- Lets an M6 screw squeeze a split collar onto a hose. Lugs work in pairs, one on each side of the collar's open seam.
- Collar: rolled steel sheet, 152.4 outside, 2.28 thick, with a 4 mm seam along its length.
- Each lug stands out from the collar with its middle plane 7 mm from the seam's middle, parallel to it.
- The screw crosses both lugs at right angles. Its head is 10 mm across, its nut 10 mm across flats, and a spanner must turn the nut.
- Load: 600 N from the screw.
- People may reach past it when they fit the hose, so no sharp edges.
- 320 a year.

The screw tries to bend the lug at its root on the collar, so thickness and lever settle the size. I use a 28 mm square of 4.76 mm mild steel with a 6.6 mm hole in its middle.

That puts the screw 14 mm from the collar. The nut's corners then stay about 8 mm clear of the collar's wall, enough for a thin spanner. At the root the moment is 600 N x 14 mm, and over 28 x 4.76² / 6 the stress is 79 MPa, well within mild steel.

With the hole in the centre and all four sides alike, the lug can't be welded on the wrong way round. Its corners are rounded to 2 mm, and the laser-cut blanks are tumbled to take off the edges. It is welded along one side and coated with the collar.

The model, in CadQuery:

```python
"""Collar lug."""

import cadquery as cq

PLATE_5 = 4.76
CLEAR = {3: 3.4, 4: 4.5, 5: 5.5, 6: 6.6, 8: 9, 10: 11, 12: 13.5}
LUG = 28


def make_collar_lug():
    return (
        cq.Workplane("XY")
        .box(LUG, PLATE_5, LUG)
        .edges("|Y")
        .fillet(2)
        .cut(cq.Workplane("XZ").circle(CLEAR[6] / 2).extrude(PLATE_5, both=True))
    )


result = make_collar_lug()
```
